- Drives the belt of a robot's base axis from its servo motor. 1,500 a year.
- Datum: the motor's mounting face; heights are above it.
- Shaft: 14 mm, ending at 16.5 mm, with a 17 mm collar up to 3 mm, an M4 thread in its end, and a round-ended key 5 mm wide and 10 mm long that stands out 2 mm.
- Belt: HTD 3M, 9 mm wide, running from 11.3 to 20.3 mm.
- It drives a 50-tooth pulley, 46 mm away, at 1.25:1. That pulley's flange guides the belt's upper edge; the lower edge is left to this part.
- An end washer, 18 mm across and 2 mm thick, goes under the end screw.
- Peak torque 2.1 N m; up to 5,700 rpm, with frequent reversals.

1.25:1 against 50 teeth means 40 teeth, 37.4 mm over the tips. I turn it from 6061-T6, cut the teeth and broach the keyway. Aluminium keeps the inertia low for the reversals.

The belt runs well above the shaft's collar, so a 24 mm hub, 6.5 mm long, stands on the collar and lifts the teeth to the belt. One flange, 1 mm thick, guides the lower edge. The upper end stays open, and the belt slips on from there.

The end washer sits in a 19 mm recess. Its floor lies 0.5 mm beyond the shaft's end, so the screw clamps the pulley against the collar and not the washer against the shaft.

The torque puts 2.1 / 0.007 = 300 N on the key. Over its 5 mm of straight flank and 2 mm of height that is 30 MPa, far below the alloy's yield.

The model, in build123d:

```python
"""A1 motor pulley. z = 0 is the flange's lower face, 9.5 mm above the motor's mounting face."""

import math
from collections import namedtuple
from build123d import *

def lift(z):
    return Pos(0, 0, z)


def ring(at, bolts):
    """The places of a bolt circle."""
    return [at * Rot(0, 0, 360 * (i + 0.5) / bolts.count) * Pos(bolts.circle / 2, 0, 0) for i in range(bolts.count)]


NOTCH = 4  # width of a mastering notch: a key that drops into both notches of a pair sets the axis
Bolts = namedtuple("Bolts", "circle count m")
Flat = namedtuple("Flat", "at length width shoulder inside", defaults=[False] * 2)  # a milled face; one inside a casting has round corners
Seat = namedtuple("Seat", "at d rise fit through back in_line broken tips", defaults=[False] * 5 + [0])
Track = namedtuple("Track", "places radius width rise angle")  # curved slots with round ends, from their floor up: about each place's axis, to angle either side of its x
Drilled = namedtuple("Drilled", "places d depth kind", defaults=["drill"])  # kind: drill, flat (counterbore), cone (90 degrees) or ream
Tapped = namedtuple("Tapped", "places m depth jig fine sink", defaults=[False, False, 0])  # jig: drilled through a bush, off the mill; sink: its countersink
Notched = namedtuple("Notched", "places length depth width", defaults=[NOTCH])  # slots with round ends, each running along x from its place
Turned = namedtuple("Turned", "start outside inside cuts barb ramp", defaults=[(), None, 0])  # steps (diameter, up to z); barb: z of its catching edge; ramp: length of its sloped back
Pulley = namedtuple("Pulley", "teeth width start inside lead", defaults=[0])  # flange at z = 0, teeth up to width; the hub runs from start to the end of the bore's steps; lead: chamfer of the teeth's open end
ShaftEnd = namedtuple("ShaftEnd", "key key_length keyway hub m screw washer washer_grams")  # keyway: its depth in the hub
PITCH, FINE_PITCH = {3: 0.5, 4: 0.7, 5: 0.8, 6: 1}, 1
CLEAR = {3: 3.4, 4: 4.5, 5: 5.5, 8: 9}
LEAD_IN = 0.5
EDGE = 0.4
BARB, LARGE_BARB, BARB_LAND, BARB_LENGTH = 0.35, 0.6, 0.4, 1.5  # the large one from 40 across
SHAFT_END = {14: ShaftEnd(5, 10, 2.3, 24, 4, 10, (4.3, 18, 2), 3.8), 8: ShaftEnd(2, 6, 1, 14, 3, 8, (3.2, 11, 1), 0.7)}
BELT_PITCH = 3
PITCH_LINE = 0.38
RIM = 1.5
RIM_THICK = 1
GROOVE_D, GROOVE_DEPTH, TOOTH_ROUND = 1.9, 1.25, 0.25
PULLEYS = {  # on the motor, on the gear; their flanges lie on opposite sides of the belt
    "A1": (Pulley(40, 11, -6.5, [(14, 7.5), (19, 11)]), Pulley(50, 11, 0, [(40, 7.5), (29, 11)])),
    "A3": (Pulley(28, 11, -13, [(14, 7.5), (19, 11)]), Pulley(42, 11, 0, [(19, 3.5), (14, 15.5)])),
    "A4": (Pulley(28, 11, -3, [(8, 8.5), (12, 11)], 1), Pulley(36, 11, 0, [(26, 11)], 1)),
    "A5": (Pulley(20, 8.5, -3.5, [(8, 6), (12, 8.5)]), Pulley(30, 7.5, 0, [(12, 2.5), (8, 7.5)])),
}
A1_PULLEY_BOLTS = Bolts(35, 4, 3)


def block(at, length, width, z0, z1):
    return Solid.make_box(length, width, z1 - z0, Plane(at * Pos(-length / 2, -width / 2, z0)))


def spun(points):
    """A solid of revolution about z through points (r, z)."""
    with BuildPart() as part:
        with BuildSketch(Plane.XZ):
            with BuildLine():
                Polyline(*points, close=True)
            make_face()
        revolve(axis=Axis.Z)
    return part.part


def drill_point(d):
    return d / 2 / math.tan(math.radians(59))


def pitch(m, fine=False):
    return FINE_PITCH if fine else PITCH[m]


def tap_drill(cut):
    """Diameter and depth of the hole under a thread."""
    return round(cut.m - pitch(cut.m, cut.fine), 1), cut.depth + 3 * pitch(cut.m, cut.fine)


def cutters(cut):
    """What one machined feature takes away."""
    if isinstance(cut, Flat):
        pocket = block(Location(), cut.length, cut.width, 0, 45)
        return [(pocket.fillet(10, pocket.edges().filter_by(Axis.Z)) if cut.inside else pocket).moved(cut.at)]
    if isinstance(cut, Seat):
        r, lead = cut.d / 2, LEAD_IN * (cut.fit or cut.broken)
        mouth = [(r, cut.rise - lead), (r + lead + 0.2, cut.rise + 0.2), (0, cut.rise + 0.2)] if lead else [(r, cut.rise), (0, cut.rise)]
        return [spun([(0, 0), (r, 0), *mouth]).moved(cut.at)]
    if isinstance(cut, Track):
        with BuildPart() as track:
            with BuildSketch():
                SlotArc(Edge.make_circle(cut.radius, start_angle=0, end_angle=2 * cut.angle), cut.width, rotation=-cut.angle)
            extrude(amount=cut.rise)
        hole = track.part
    elif isinstance(cut, Notched):
        with BuildPart() as notch:
            with BuildSketch(Plane(Pos(cut.length / 2, 0, 0))):
                SlotCenterToCenter(cut.length, cut.width)
            extrude(amount=-cut.depth)
        hole = notch.part
    elif isinstance(cut, Tapped):
        (d, depth), mouth = tap_drill(cut), 2 * cut.jig
        rim = [(cut.sink / 2 + mouth, mouth), (cut.m / 2, (cut.m - cut.sink) / 2)] if cut.sink else [(cut.m / 2, mouth)]
        hole = spun([(0, mouth), *rim, (cut.m / 2, -cut.depth), (d / 2, -cut.depth), (d / 2, -depth), (0, -depth - drill_point(d))])
    elif cut.kind == "cone":
        hole = spun([(0, 0), (cut.d / 2, 0), (0, -cut.depth)])
    elif cut.kind == "ream":
        d = round(cut.d - 0.2, 1)
        hole = spun([(0, 0), (cut.d / 2, 0), (cut.d / 2, -cut.depth), (d / 2, -cut.depth), (d / 2, -cut.depth - 1), (0, -cut.depth - 1 - drill_point(d))])
    else:
        hole = spun([(0, 0), (cut.d / 2, 0), (cut.d / 2, -cut.depth), (0, -cut.depth - drill_point(cut.d) * (cut.kind == "drill"))])
    return [hole.moved(at) for at in cut.places]


def machined(blank, hollows, cuts):
    with BuildPart() as part:
        add(blank)
        for hollow in hollows:
            add(hollow, mode=Mode.SUBTRACT)
        for cut in cuts:
            add(cutters(cut), mode=Mode.SUBTRACT)
    return part.part


def stepped(start, steps, way):
    """Points (r, z) along stepped diameters with their edges chamfered; way is 1 outside and -1 in a bore."""
    points, z0 = [], start
    for i, (d, z1) in enumerate(steps):
        r = d / 2
        before = i == 0 or way * (d - steps[i - 1][0]) > 2 * EDGE
        after = i == len(steps) - 1 or way * (d - steps[i + 1][0]) > 2 * EDGE
        points += [(r - way * EDGE, z0), (r, z0 + EDGE)] if before else [(r, z0)]
        points += [(r, z1 - EDGE), (r - way * EDGE, z1)] if after else [(r, z1)]
        z0 = z1
    return points


def outside_of(sizes):
    """The outer profile of a turned piece, with its barb."""
    points, z = stepped(sizes.start, sizes.outside, 1), sizes.barb
    if z is None:
        return points
    r = next(d for d, end in sizes.outside if end > z) / 2
    crest = r + (LARGE_BARB if round(r) >= 20 else BARB)
    return sorted([*points, (r, z - sizes.ramp), (crest, z), (crest, z + BARB_LAND), (r, z + BARB_LENGTH)], key=lambda point: point[1])


def turned(sizes):
    bore = stepped(sizes.start, sizes.inside, -1) or [(0, sizes.start), (0, sizes.outside[-1][1])]
    return machined(spun(outside_of(sizes) + bore[::-1]), [], sizes.cuts)


def tip_radius(sizes):
    return round(sizes.teeth * BELT_PITCH / math.pi / 2 - PITCH_LINE, 2)


def bore_of(sizes):
    return min(d for d, _ in sizes.inside)


def groove_centres(sizes):
    """The centre of the groove that lies on the x axis, and that of the round on the tooth beside it."""
    a, b, apart = tip_radius(sizes) - GROOVE_DEPTH + GROOVE_D / 2, tip_radius(sizes) - TOOTH_ROUND, GROOVE_D / 2 + TOOTH_ROUND
    return Vector(a, 0), Vector(b, 0).rotate(Axis.Z, math.degrees(math.acos((a * a + b * b - apart * apart) / (2 * a * b))))


def pulley_blank(sizes):
    end, rim = sizes.inside[-1][1], [(2 * (tip_radius(sizes) + RIM), sizes.width)]
    if bore_of(sizes) not in SHAFT_END:
        holes = [Drilled(ring(lift(end), A1_PULLEY_BOLTS), CLEAR[A1_PULLEY_BOLTS.m], 4)] if sizes == PULLEYS["A1"][1] else []
        return Turned(0, rim, sizes.inside, holes)
    hub = SHAFT_END[bore_of(sizes)].hub
    return Turned(sizes.start, [(hub, 0)] * (sizes.start < 0) + rim + [(hub, end)] * (end > sizes.width), sizes.inside)


sizes = PULLEYS["A1"][0]

r, bore, step = tip_radius(sizes), bore_of(sizes), 360 / sizes.teeth
groove, corner = groove_centres(sizes)
flank, tip = groove + (corner - groove).normalized() * GROOVE_D / 2, corner.normalized() * r
with BuildLine() as tooth:
    RadiusArc((tip.X, -tip.Y), (flank.X, -flank.Y), -TOOTH_ROUND)
    ThreePointArc((flank.X, -flank.Y), (r - GROOVE_DEPTH, 0), flank)
    RadiusArc(flank, tip, -TOOTH_ROUND)
    RadiusArc(tip, Vector(tip.X, -tip.Y).rotate(Axis.Z, step), -r)
teeth = Face(Wire([edge.rotate(Axis.Z, k * step) for k in range(sizes.teeth) for edge in tooth.edges()]))
with BuildPart() as part:
    add(turned(pulley_blank(sizes)))
    with BuildSketch(Plane.XY.offset(RIM_THICK)):
        Circle(r + 2 * RIM)
        add(teeth, mode=Mode.SUBTRACT)
    extrude(amount=sizes.width, mode=Mode.SUBTRACT)
    if sizes.lead:
        add(spun([(r - sizes.lead, sizes.width), (r + RIM, sizes.width - sizes.lead - RIM), (r + RIM, sizes.width)]), mode=Mode.SUBTRACT)
    if bore in SHAFT_END:
        with BuildSketch(Plane.XY.offset(sizes.start)):
            Rectangle(bore / 2 + SHAFT_END[bore].keyway, SHAFT_END[bore].key, align=(Align.MIN, Align.CENTER))
        extrude(amount=sizes.inside[-1][1] - sizes.start, mode=Mode.SUBTRACT)

result = part.part
```
